Both side walls of a white cabinet get a round relief of water ripples as the product's mark, 290 mm across. The wall is powder-coated steel sheet, flat over 340 x 340 mm around the relief's centre, and must not be pierced; the relief may stand out 20 mm at most, as people pass close by. It has to look right on the left and on the right wall, bears only knocks and wiping, and is needed 80 times a year.

Curved relief without a mould points to printing; resin gives a surface smooth enough to paint.

Four rings of waves, 48 mm apart, rise from 4.5 to 12 mm. Their centre lies 65 mm off the disc's own, so the rings run out over the rim like ripples on a pond. A flat channel, 56 mm wide and 2.5 mm above the wall, leads from the rim to the rings' centre and ends there in a half circle.

Everything is symmetrical about the channel's middle line. One print therefore serves both walls, with the channel pointing the same way on each.

From behind, the disc is hollowed to follow the waves, with a wall of 2 mm at the crests and 1.7 mm in the troughs, and a 2.5 mm rim, which saves resin and printing time. Under the channel it stays solid, and this strip, 60 mm wide, gives the glue its area on the unpierced sheet.

The part in CadQuery (millimetres):

```python
"""Ripple disc."""

import cadquery as cq

DISC_D = 290
DISC_H = 12
RIPPLE_OFFSET, RIPPLE_FIRST, RIPPLE_PITCH, RIPPLE_BAND = 65, 27, 48, 54


def rod(d, z0, z1):
    return cq.Workplane("XY").workplane(offset=z0).circle(d / 2).extrude(z1 - z0)


def ripples(drop):
    waves = (
        cq.Workplane("XZ")
        .moveTo(0, -drop)
        .lineTo(0, 4.5 - drop)
        .lineTo(RIPPLE_FIRST, 4.5 - drop)
    )
    for k in range(4):
        r = RIPPLE_FIRST + k * RIPPLE_PITCH
        waves = waves.threePointArc((r + RIPPLE_PITCH / 2, DISC_H - drop), (r + RIPPLE_PITCH, 4.5 - drop))
    return (
        waves.lineTo(r + RIPPLE_PITCH, -drop)
        .close()
        .revolve(360, (0, 0), (0, 1))
        .rotate((0, 0, 0), (0, 0, 1), 180)
        .translate((RIPPLE_OFFSET, 0, 0))
    )


def band(grow, z0, z1):
    half = RIPPLE_BAND / 2 + 1 + grow
    return (
        cq.Workplane("XY")
        .workplane(offset=z0)
        .moveTo(-DISC_D, -half)
        .lineTo(RIPPLE_OFFSET, -half)
        .threePointArc((RIPPLE_OFFSET + half, 0), (RIPPLE_OFFSET, half))
        .lineTo(-DISC_D, half)
        .close()
        .extrude(z1 - z0)
    )


hollow = (
    ripples(2)
    .intersect(rod(DISC_D - 5, -1, DISC_H))
    .cut(band(2, -3, DISC_H))
)
disc = (
    ripples(0)
    .intersect(rod(DISC_D, 0, DISC_H + 1))
    .cut(band(0, 2.5, DISC_H + 1))
    .cut(hollow)
)

result = disc
```
